This arm carries a drone's motor, which lifts with up to 25 N at 298 mm from the arm's pivot. Measured from that pivot, a swivel socket with a 16.05 mm bore holds the inner end between 14 and 34 mm, with 2 mm pins from above and below at 25 mm; a 20 mm wide clip for a 16 mm round arm supports it at 46 mm; and a split clamp of 16 mm bore grips it from 218 to 250 mm, with a 2.9 mm peg from below at 240 mm. Power and signal wires pass inside, together with a plug of 10.2 x 5.2 mm. The yearly need is 2,000, for dry outdoor use.

Socket, clip and clamp all ask for a round 16 mm outside, so a plain tube sawn from stock does the job. Phenolic laminate is light and doesn't short the wires if their sleeves chafe.

The wall is 1 mm. The highest bending is at the clip's outer edge, 242 mm from the motor: 25 x 242 / 166 mm³ = 36 MPa. The 14 mm bore passes the plug, whose diagonal is 11.5 mm.

The tube is 236 mm long, from the socket's seat at 14 mm to the clamp's end at 250. A 2 mm hole runs through both walls 11 mm from the inner end, for the pins. A 3 mm hole in the lower wall, 226 mm from that end, drops over the peg. Together they set the motor upright without a jig and stop the tube turning in its clamp.

The model, in CadQuery:

```python
"""Arm tube, along x from its inner end, which lies 14 mm out from the arm's pivot; z points up."""

import cadquery as cq

PIN = 2
TUBE_D = 16
TUBE_WALL = 1
REACH = 345
PIVOT_R = 47
SWIVEL_SEAT = 14
SWIVEL_PIN = 25
TUBE_END = -48
PEG_X = -58
PEG_D = 3
ARM_TUBE = REACH + TUBE_END - PIVOT_R - SWIVEL_SEAT

tube = cq.Workplane("YZ").circle(TUBE_D / 2).circle(TUBE_D / 2 - TUBE_WALL).extrude(ARM_TUBE)
pin_hole = (
    cq.Workplane("XY")
    .center(SWIVEL_PIN - SWIVEL_SEAT, 0)
    .circle(PIN / 2)
    .extrude(TUBE_D, both=True)
)
peg_hole = (
    cq.Workplane("XY")
    .center(ARM_TUBE + PEG_X - TUBE_END, 0)
    .circle(PEG_D / 2)
    .extrude(-TUBE_D)
)

result = tube.cut(pin_hole).cut(peg_hole)
```
